We need the back and both sides of an outdoor wall box for solar wiring, IP65, 4,000 a year. Measure from the middle of the back's outer face.
- End panels, 280 wide and 78 deep, close top and bottom at ±125. Their folded edges reach 6 mm inward, and the seams are welded.
- The door is 279 x 249 with its face at 100 and a 19.5 edge folded back. Its foam frame, centred on 248 x 218, needs a flat rim at 95.6 in front of the back.
- A device unit 234 wide must pass the opening.
- On the right, the lock's cam needs a catch face at 77.2. It reaches to 130 from the middle and pulls with 45 N.
- A hinge leaf is welded along the left of the opening. A 40 N push on the open door puts 11 N·m into it.
- Four 6.3 mm wall screws with 22 mm sealing washers sit at ±95, ±100.

Back and sides come from one blank of 1.2 mm HC340LA, laser cut and folded with eight bends, so the only seams are at the end panels. It is 238 mm tall, to meet their 6 mm edges.

Each side runs forward to 78.4 mm and turns in 20 mm. That flange is what the cam pulls on, and it leaves an opening of 240 mm for the 234 mm unit. The sheet then runs forward as a neck and turns outward as an 8 mm lip at 95.6 mm. The foam meets a flat face, and rain runs down the channel behind it. The ends of the channel are mitred to the panels. Their sheet is 0.8 mm, and the weld takes up the 0.4 mm step.

The wall holes are 9 mm. They forgive a badly drilled wall, and the 22 mm washers still cover them.

The door push sets the sheet. Spread over 210 mm of neck, 11 N·m would give about 490 MPa in 0.8 mm DC01, well above yield. In 1.2 mm HC340LA it gives about 220 MPa against a yield of 340, and the lip still clears the hinge leaf by 0.25 mm. 1.5 mm sheet would run into the leaf, and in DC01 its 140 MPa would only just equal the least yield. A sample must show how much the welded corners help.

The catch face, the rim and the 240 mm opening keep their places. The hinge leaf's designer is asked to set its welded leg 0.4 mm nearer its pins and to bend it at 1.85 mm inside instead of 2.25, so that the open door still stops on the leaf's flat. The door's edge then swings past that leg with 0.4 mm to spare. All that is mounted on the back comes 0.4 mm forward, and the cam's screw still clears the devices by 2.6 mm. The body weighs 1.14 kg, 0.37 kg more than in 0.8 mm.

The model, in CadQuery:

```python
"""Body. Back and both sides in one; the rain channel is mitred to the end panels."""

from math import hypot
import cadquery as cq

WIDTH, HEIGHT, DEPTH = 280, 250, 100
SHEET, BEND = 1.2, 1  # HC340LA, for the push on the open door
BODY_DEPTH = 78.4  # leaves the cam's catch face at 77.2
CHANNEL, LIP = 20, 8  # rain channel round the opening, and its sealing lip
OUTER = BEND + SHEET
PANEL_EDGE = 6
SEAM = 0.03
MITRE = [(PANEL_EDGE, PANEL_EDGE), (CHANNEL - OUTER, CHANNEL - OUTER), (CHANNEL - SHEET - 0.2, CHANNEL + SEAM), (CHANNEL + SEAM, CHANNEL + SEAM)]
GASKET, SQUEEZE = 6, 2.4  # soft foam, 10 to 15 kPa at this squeeze; play and the door's give leave 30% at the corners
DOOR_SHEET = 0.8
DOOR_W = DEPTH - DOOR_SHEET
LIP_W = DOOR_W - GASKET + SQUEEZE
WALL_HOLE, WALL_PITCH = 9, (190, 200)


def mirrored(points):
    """The right half of a line, with its left half before it."""
    return [(-x, y) for x, y in points[::-1]] + points


def along(corners):
    """Picks the bend edges at these corners, given as (inset from the outside, w)."""
    def picked(edge):
        c = edge.Center()
        return any(hypot(WIDTH / 2 - abs(c.x) - inset, c.z - w) < 0.01 for inset, w in corners)
    return picked


# corners of the back, shoulder, neck and lip, as (inset from the outside, w)
outer = [(0, 0), (0, BODY_DEPTH), (CHANNEL, BODY_DEPTH - SHEET), (CHANNEL, LIP_W)]
inner = [(SHEET, SHEET), (SHEET, BODY_DEPTH - SHEET), (CHANNEL - SHEET, BODY_DEPTH), (CHANNEL - SHEET, LIP_W - SHEET)]
lip_end = [(CHANNEL - LIP, LIP_W - SHEET), (CHANNEL - LIP, LIP_W)]
outline = [*outer[:2], *inner[2:], *lip_end, outer[3], outer[2], inner[1], inner[0]]
side = [(WIDTH / 2 - inset, w) for inset, w in outline]

body = (
    cq.Workplane("XZ")
    .polyline(mirrored(side))
    .close()
    .extrude(HEIGHT / 2 - PANEL_EDGE, both=True)
)
body = body.edges("|Y").filter(along(inner)).fillet(BEND)
body = body.edges("|Y").filter(along(outer)).fillet(OUTER)

mitre = (
    cq.Workplane("XY", origin=(0, 0, BODY_DEPTH / 2))
    .polyline(mirrored([(WIDTH / 2 - inset, HEIGHT / 2 - end) for inset, end in MITRE[::-1]]))
    .close()
    .extrude(LIP_W)
)
wall_holes = cq.Workplane("XY").rarray(*WALL_PITCH, 2, 2).circle(WALL_HOLE / 2).extrude(SHEET)

result = body.cut(mitre).cut(mitre.mirror("XZ")).cut(wall_holes)
```
